Each plunger of a 152 bar water pump runs through two seals. This part sits between them, backs the front one and leads away what seeps past it. Sizes are from its rear end, positive toward the pressure (mm).

- Plunger 18 across, sliding
- Head: face at 4; bore 27 up to 15, then 24 up to a shoulder at 23
- Front seal 18 x 24 x 6, fabric-backed rubber, in the 24 bore, with 0.5 to spare; it pushes back with 3.0 kN
- Rear seal 18 x 24 x 5, carried in this part and fitted from the rear, also with 0.5 to spare
- A sleeve with a flat end, 19 to 29 across, takes the thrust at 0 and keeps the rear seal in
- A 3 drilling in the 27 bore, centred at 12, leads to the inlet, at 4 bar; nothing may leak out of the bore's open end
- The part must never be clamped against the step at 15
- 18,000 a year

Everything on this part is round and has to be concentric with the plunger, so it is turned from free-cutting C360 brass and nickel plated.

The nose is 23.95 mm across and ends at 16.5 mm, which leaves the front seal 6.5 mm of room. The 18.4 mm hole keeps the gap round the plunger to 0.2 mm, so the seal can't be pushed into it. The nose face bears 3,000 / 185 mm² = 16 MPa.

The shoulder behind the nose is at 14.75 mm, 0.25 short of the step, so the thrust always goes to the sleeve. A 29 mm collar at the rear gives the thrust a rim 25 to 29 mm across.

Seepage passes through a 2.5 mm cross hole into an outside channel at 12 mm, in line with the drilling, so the case can be fitted at any angle. An O-ring behind the channel closes the 27 mm bore.

The rear seal sits in a 24 mm recess, 5.5 mm deep, with a 30 degree lead-in.

The part in FreeCAD (millimetres):

```python
"""Seal case."""

from math import radians, tan
import FreeCAD as App
import Part
from FreeCAD import Vector

LEAD_IN, SEAL_ANGLE = 0.5, 30  # chamfer of the bores that a seal is pushed into, and its angle for lip seals
PLAY = 0.05
NOSE_FLOOR_X = 87
GROOVE_W = 2.2
GROOVE_DEPTH = 1.2
CASE_BORE_D = 27
CASE_SEAT_X = 126
PACKING_D = 24
LP_SEAL_W = 5
SEAL_ROOM = 0.5
SEEP_X = 123
CASE_L, CASE_COLLAR_D, CASE_COLLAR_L, CASE_HOLE_D, CASE_GROOVE_AT, CASE_CHANNEL_W, CASE_DRAIN_D = 16.5, 29, 3, 18.4, 7, 3, 2.5
SLEEVE_L = 24
STACK_ROOM = 0.25  # between the shoulder and the step in the head, so that the head never clamps the case; pressure keeps the case back on the sleeve
CASE_X = NOSE_FLOOR_X + SLEEVE_L
CASE_SHOULDER = CASE_SEAT_X - STACK_ROOM - CASE_X


def slope(angle):
    return tan(radians(angle))


def case_profile():
    """The nose that backs the high-pressure seal in its bore, the seat and the collar."""
    r, nose = (CASE_BORE_D - PLAY) / 2, (PACKING_D - PLAY) / 2
    return [(nose, CASE_L), (nose, CASE_SHOULDER), (r - 0.3, CASE_SHOULDER), (r, CASE_SHOULDER - 0.3), (r, CASE_COLLAR_L), (CASE_COLLAR_D / 2, CASE_COLLAR_L)]


def bore_profile():
    """The lead-in, the low-pressure seal's bore and the hole, from z = 0 up."""
    r, floor = PACKING_D / 2, LP_SEAL_W + SEAL_ROOM
    return [(r + LEAD_IN, 0), (r, LEAD_IN / slope(SEAL_ANGLE)), (r, floor), (CASE_HOLE_D / 2, floor), (CASE_HOLE_D / 2, CASE_L)]


groove, channel = CASE_BORE_D / 2 - GROOVE_DEPTH, SEEP_X - CASE_X
points = [Vector(x, 0, z) for x, z in [*case_profile(), (CASE_COLLAR_D / 2, 0), *bore_profile()]]
profile = Part.Face(Part.makePolygon(points + points[:1]))
case = profile.revolve(Vector(0, 0, 0), Vector(0, 0, 1), 360)
for z, width in ((CASE_GROOVE_AT, GROOVE_W), (channel - CASE_CHANNEL_W / 2, CASE_CHANNEL_W)):
    ring = Part.makeCylinder(CASE_COLLAR_D / 2, width, Vector(0, 0, z))
    case = case.cut(ring.cut(Part.makeCylinder(groove, width, Vector(0, 0, z))))
case = case.cut(
    Part.makeCylinder(CASE_DRAIN_D / 2, CASE_COLLAR_D, Vector(0, -CASE_COLLAR_D / 2, channel), Vector(0, 1, 0))
)

result = case
Part.show(result)
```
